- Users of a laboratory pipette take its lower part off by hand for cleaning, often in gloves. This part clamps that lower part, the tip holder, to the body.
- Datum: the end face of the body's tubular stub. The stub has an M18 × 1 outside thread that runs 11 mm up from there.
- The holder's flange lies against that face. It is 16.8 mm across and 2 mm thick, with a flat 0.55 mm deep on one side for its gate; just below it the holder is 15.3 mm across.
- Room: the body's underside is 11.7 mm above the datum. On one side a sliding ejector coupling passes 11.6 mm from the axis.
- Load: a hard thumb push on the plunger drives the holder away from the body with 45 N.
- It is wiped with 70% ethanol and steamed at 121 °C for 20 minutes, on the pipette or off it.
- Yearly number: 20,000.

A gloved hand must undo this joint without tools, within 11.6 mm of the axis. I mould the nut in PP-GF30: polypropylene bears ethanol and steam, and the glass keeps it stiff.

- **Grip:** twenty ribs stand 0.55 mm proud, 22.3 mm across in all. At 11.15 mm from the axis they clear the passing coupling by about 0.4 mm.
- **Lip:** 2.5 mm thick with a 15.5 mm opening, it clears the holder by 0.1 mm a side and bears on the flange from 15.5 to 16.8 mm. Less the flange's flat, that is 31 mm², so 45 N gives 1.5 MPa.
- **Recess:** 17 mm across, it centres the flange before the thread begins.
- **Thread:** M18 × 1 over 9.8 mm, formed by a core that unscrews. The rim ends 1.9 mm short of the body, so the nut always tightens on the flange.
- **Wall:** about 1.6 mm outside the thread. The gate sits on a rib's end face at the rim, so that its stub points to the body, 1.9 mm away, and not to the coupling.

The part in build123d (millimetres):

```python
"""Connecting nut.

z = 0 is the lip's lower face and +z points to the body; the end face of the body's stub (the datum) lies at z = 4.5.
"""

from build123d import *

DRAFT = 0.6
FLANGE_D = 16.8
STUB_D = 18
NUT_D, NUT_H, NUT_LIP, NUT_RIBS, RIB_W, RIB_H = 21.2, 14.3, 2.5, 20, 2.4, 0.55

r, ribs_z = NUT_D / 2, 4
with BuildPart() as part:
    with BuildSketch(Plane.XY.offset(NUT_H)):
        with PolarLocations(r - 0.2, NUT_RIBS):
            RectangleRounded(2 * RIB_H + 0.4, RIB_W, 0.4)
    extrude(amount=ribs_z - NUT_H, taper=DRAFT)
    with BuildSketch(Plane.XZ):
        Polygon((7.8, 0), (9, 0), (r - 0.13, ribs_z - 0.6), (r, NUT_H), (STUB_D / 2, NUT_H), (STUB_D / 2, NUT_LIP + 2),
                (FLANGE_D / 2 + 0.1, NUT_LIP + 1.5), (FLANGE_D / 2 + 0.1, NUT_LIP), (7.75, NUT_LIP), align=None)
    revolve(axis=Axis.Z)

result = part.part
```
